- Holds a drone's folding arm at either end of its swing by pressing into a notch of the hinge pin.
- All distances run along its line of travel from the hinge axis.
- Pin: acetal, 6 mm across, greased. Its notches are vees of 135°, 2.3 mm from the axis at the root. At rest the vee is turned 5° off line, so that one flank keeps pushing the arm on to its stop.
- Front guide: 4.1 mm high, from 2.6 to 5.6 mm. The arm's moulding draft narrows it upward: beside the plunger it is 3.14 to 3.07 mm wide in the front arms, and 3.08 to 3.02 in the rear ones.
- Spring: 3.6 mm outside, 2.2 inside, pressing with 28 N; it fills 7 to 15 mm at rest.
- Rear guide: 2.2 mm wide, from 15 mm to a closed end at 17.
- The arm is put together before it meets the pin, and the plunger must not fall out meanwhile.
- 1,000 folds; 400,000 pieces a year.

With 28 N behind it and a greased acetal pin in front, the plunger needs a tough material that slides well: nylon, moulded in a two-plate tool parted through the tail.

The nose has a radius of 0.9 mm between flanks of 80°. That is much sharper than the 135° vee, so only the round touches. The shank is 2.85 mm wide and 3.8 high. Its height is free in the front guide; its width is set by the rear arms, whose guide is only 3.02 mm wide at the top of the shank. A 3 mm shank would have 0.02 mm in all there. Moulding tolerance and nylon's swelling in damp air would use that up, and the plunger could jam. At 2.85 mm it has 0.17.

Behind it a collar 4.4 mm wide does two jobs. The spring presses on its back, and its front is wider than the guide. Without the pin the collar stops on the guide after 0.25 mm, so the plunger stays in.

A 2 mm tail runs through the spring into the rear guide and keeps the plunger straight. It ends at 16.3 mm, which leaves 0.7 mm of stroke. Climbing out of the vee on to the 6 mm pin takes about 0.5.

The model, in CadQuery:

```python
"""Detent plunger. Lies along x from the pivot: nose, shank, the collar that the spring presses on, and the tail, which guides it and ends its stroke."""

import math
import cadquery as cq

VEE_ROOT = 2.3
VEE_ANGLE = 135
DETENT_LIFT = 0.7
OVER_CENTRE = 5  # each vee lies this far beyond its stop, so that the plunger presses the arm against it
NOSE_R, NOSE_ANGLE = 0.9, 80
NOSE_AT = (VEE_ROOT * math.sin(math.radians(VEE_ANGLE / 2)) + NOSE_R) / math.sin(math.radians(VEE_ANGLE / 2 - OVER_CENTRE))
PLUNGER_W, PLUNGER_H, PLUNGER_COLLAR, PLUNGER_BACK, PLUNGER_ROD = 2.85, 3.8, 4.4, 7, 2  # the width leaves 0.17 at the tightest place in a rear arm's guide
GUIDE_END, PLUNGER_KEPT, TAIL_GUIDE = 5.6, 0.25, 2  # without the pin, the collar stops on the guide's end after PLUNGER_KEPT
SPRING_FITTED = 8
SHOULDER_R = 0.5


def slope(degrees):
    return math.tan(math.radians(degrees))


lean = math.radians(NOSE_ANGLE / 2)
point = NOSE_AT - NOSE_R / math.sin(lean)
half, collar = PLUNGER_W / 2, GUIDE_END + PLUNGER_KEPT

# where the nose and the shoulders run into the flanks
nose_x, nose_y = NOSE_AT - NOSE_R * math.sin(lean), NOSE_R * math.cos(lean)
shoulder = point + half / slope(NOSE_ANGLE / 2)
setback = SHOULDER_R * slope(NOSE_ANGLE / 4)
flank_x, flank_y = shoulder - setback * math.cos(lean), half - setback * math.sin(lean)

plunger = (
    cq.Workplane("XY", origin=(0, 0, -PLUNGER_H / 2))
    .moveTo(nose_x, -nose_y)
    .threePointArc((NOSE_AT - NOSE_R, 0), (nose_x, nose_y))
    .lineTo(flank_x, flank_y)
    .tangentArcPoint((shoulder + setback, half), relative=False)
    .lineTo(collar, half)
    .lineTo(collar, PLUNGER_COLLAR / 2)
    .lineTo(PLUNGER_BACK, PLUNGER_COLLAR / 2)
    .lineTo(PLUNGER_BACK, -PLUNGER_COLLAR / 2)
    .lineTo(collar, -PLUNGER_COLLAR / 2)
    .lineTo(collar, -half)
    .lineTo(shoulder + setback, -half)
    .tangentArcPoint((flank_x, -flank_y), relative=False)
    .close()
    .extrude(PLUNGER_H)
)

tail = (
    cq.Workplane("YZ", origin=(PLUNGER_BACK, 0, 0))
    .circle(PLUNGER_ROD / 2)
    .extrude(SPRING_FITTED + TAIL_GUIDE - DETENT_LIFT)
    .faces(">X")
    .edges()
    .chamfer(0.2)
)

result = plunger.union(tail)
```
